This part holds and tensions the idler of a toothed belt at the front end of a linear axis, 150 a year. It stands on two milled seats of the base, from 42 to 64 mm either side of the centreline, 10 thick; the rails begin 105 behind the base's front end, which is the datum. The idler is 54 in diameter and 59.8 wide with its spacers, on a fixed 15 mm shaft 118 long, cross-tapped M6 at ±40. Its axis lies 50 back and 26 above the seats and must move 8 mm either way. The belt's two runs pull rearward with 1,300 N each at rest, and up to 1,850 N each at the drive's peak. A dust cover rests on top, 55 above the seats, held by M5 screws at ±38, 15 back; its lips hang down beside the block, from 61.5 either side of the centreline outward and down to 41 above the seats. A plate closes the base's front end. Two rubber buffers with M6 studs face rearward at ±40, 36 above the seats.

The pull on the shaft is up to 2 × 1,850 = 3,700 N, always rearward, so a U-shaped block with its bridge at the front suits it. It is milled from 6061, 120 × 95 × 55 mm, with a 60 mm gap for the idler. The gap goes right through, because the idler reaches 1 mm below the seats.

The shaft lies in a slot through both 30 mm cheeks. Two M6 screws from the front draw it forward, up to 1,850 N each, and their heads sink below the front face so that a plate can close the end.

Four M6 screws clamp the block down. A dowel and a diamond pin, both bearing along the pull, back up their friction. The cheeks also take the cover's threads on top and the buffers' at the rear. The gap is opened last, while the block is still stiff for all other cuts.

The part in build123d (millimetres):

```python
"""Idler fork."""

import math
from typing import NamedTuple
from build123d import *

UP = (0, 0, 1)
DOWN = (0, 0, -1)
REAR = (0, 1, 0)
FRONT = (0, -1, 0)
HANGING = (Align.CENTER, Align.CENTER, Align.MAX)
BOTH = (-1, 1)
PITCH = {3: 0.5, 4: 0.7, 5: 0.8, 6: 1, 8: 1.25}
CORE = {3: 2.5, 4: 3.3, 5: 4.2, 6: 5, 8: 6.8}
CLEARANCE = {3: 3.4, 4: 4.5, 5: 5.5, 6: 6.6, 8: 9}
COUNTERBORE = {4: 8, 5: 9.5, 6: 11, 8: 14}
SUNK_HEAD = 2.24  # ISO 10642: head over thread
RUN_OUT = 3  # pitches drilled below a blind thread
REAM_STOCK, REAM_RUN_OUT, JIG_DRILL_POINT = 0.2, 1, 118
DOWEL_D = 6
DOWEL_DEPTH = 10
LEAD_IN, SMALL_LEAD_IN = 0.5, 0.3


class Holes(NamedTuple):
    """Like holes in one face: kind, screw size or diameter, mouths, the face's normal, depth, counterbore depth."""

    kind: str
    size: float
    at: list
    out: tuple
    depth: float
    sink: float = 0


def oblong(x0, x1, y0, y1, r=0):
    return [(x0, y0, r), (x1, y0, r), (x1, y1, r), (x0, y1, r)]


BLOCK_SIDE = 120  # the fork's width, over both cheeks
HALF = BLOCK_SIDE / 2
POCKET_W, POCKET_R = 60, 10
SLOT_R, SLOT_SLACK, SLOT_TIGHT = 7.55, 8, 8
TENSION_AT, TENSION_REACH, SINK_M6 = 40, 50, 7
BUFFER_AT = 40
BUFFER_THREAD = 14
SEAT_Z = 10
X_AXIS_Z = 36
COVER_SCREW_X = 38
COVER_SCREW_Y = 15
RIB_Z = 65
FORK_L, FORK_H, FORK_BRIDGE = 95, RIB_Z - SEAT_Z, 12
FORK_GAP = oblong(-POCKET_W / 2, POCKET_W / 2, FORK_BRIDGE, FORK_L + POCKET_R, POCKET_R)
FORK_AXIS_Z, X_BUFFER_Z = X_AXIS_Z - SEAT_Z, 46
FORK_SLOT = oblong(TENSION_REACH - SLOT_TIGHT - SLOT_R, TENSION_REACH + SLOT_SLACK + SLOT_R, FORK_AXIS_Z - SLOT_R, FORK_AXIS_Z + SLOT_R, SLOT_R)
FORK_SCREWS, FORK_DOWELS = [(s * 52, y) for y in (10, 83) for s in BOTH], [(s * 52, 25) for s in BOTH]  # dowel and diamond pin both bear along the belt's pull
FORK_DOWEL_HOLES = Holes("reamed", DOWEL_D, [(x, y, 0) for x, y in FORK_DOWELS], DOWN, DOWEL_DEPTH)
FORK_HOLES = Holes("counterbored", 6, [(x, y, FORK_H) for x, y in FORK_SCREWS], UP, FORK_H, 9)
FORK_COVER_THREADS = Holes("tapped", 5, [(s * COVER_SCREW_X, COVER_SCREW_Y, FORK_H) for s in BOTH], UP, 11)
FORK_TENSION_HOLES = Holes("counterbored", 6, [(s * TENSION_AT, 0, FORK_AXIS_Z) for s in BOTH], FRONT, TENSION_REACH - SLOT_TIGHT, SINK_M6)
FORK_BUFFER_THREADS = Holes("tapped", 6, [(s * BUFFER_AT, FORK_L, X_BUFFER_Z - SEAT_Z) for s in BOTH], REAR, BUFFER_THREAD)


def face_of(corners):
    """A sketch of an outline with its rounded corners."""
    with BuildSketch() as face:
        Polygon(*[c[:2] for c in corners], align=None)
        for x, y, *radius in corners:
            if radius and radius[0]:
                fillet(face.vertices().sort_by_distance((x, y, 0))[0], radius[0])
    return face.sketch


def cut(*patterns):
    """Cuts patterns of holes into the part that is being built."""
    for kind, size, at, out, depth, sink in patterns:
        with Locations(*[Plane(origin=p, z_dir=out) for p in at]):
            if kind == "tapped":
                CounterBoreHole(CORE[size] / 2, size / 2, depth, depth + RUN_OUT * PITCH[size])
            elif kind in ("reamed", "reamed to the point"):
                drilled = (size - REAM_STOCK) / 2
                CounterSinkHole(size / 2, size / 2 + SMALL_LEAD_IN, depth, 90)
                if kind == "reamed":
                    Cylinder(drilled, depth + REAM_RUN_OUT, align=HANGING, mode=Mode.SUBTRACT)
                else:
                    with Locations((0, 0, -depth)):
                        Cone(0, drilled, drilled / math.tan(math.radians(JIG_DRILL_POINT / 2)), align=HANGING, mode=Mode.SUBTRACT)
            elif kind == "counterbored":
                CounterBoreHole(CLEARANCE[size] / 2, COUNTERBORE[size] / 2, sink, depth)
            elif kind == "countersunk":
                CounterSinkHole(CLEARANCE[size] / 2, SUNK_HEAD * size / 2, depth, 90)
            else:
                Cylinder((CLEARANCE[size] if kind == "clear" else size) / 2, depth, align=HANGING, mode=Mode.SUBTRACT)


def lead_in(part, mouth):
    """Chamfers the edges that bound the mouth of a pocket."""
    chamfer(part.edges().filter_by(lambda e: mouth.distance_to(e @ 0.5) < 1e-4), LEAD_IN)


def pocket(part, outline, mouth_z, floor_z):
    mouth = Plane.XY.offset(mouth_z) * face_of(outline)
    extrude(mouth, floor_z - mouth_z, dir=UP, mode=Mode.SUBTRACT)
    lead_in(part, mouth)


def tension_slot(part, outline):
    """The slot through both cheeks in which an idler shaft is drawn along; its outline is seen along x."""
    (y0, z0, _), _, (y1, z1, _), _ = outline
    with BuildSketch(Plane.YZ) as slot, Locations(((y0 + y1) / 2, (z0 + z1) / 2)):
        SlotOverall(max(y1 - y0, z1 - z0), 2 * SLOT_R, rotation=90 * (z1 - z0 > y1 - y0))
    extrude(slot.sketch, HALF, both=True, mode=Mode.SUBTRACT)
    for side in BOTH:
        lead_in(part, Pos(side * HALF, 0, 0) * slot.sketch)


with BuildPart() as fork:
    Box(BLOCK_SIDE, FORK_L, FORK_H, align=(Align.CENTER, Align.MIN, Align.MIN))
    pocket(fork, FORK_GAP, FORK_H, 0)
    tension_slot(fork, FORK_SLOT)
    cut(FORK_HOLES, FORK_DOWEL_HOLES, FORK_COVER_THREADS, FORK_TENSION_HOLES, FORK_BUFFER_THREADS)

result = fork.part
```
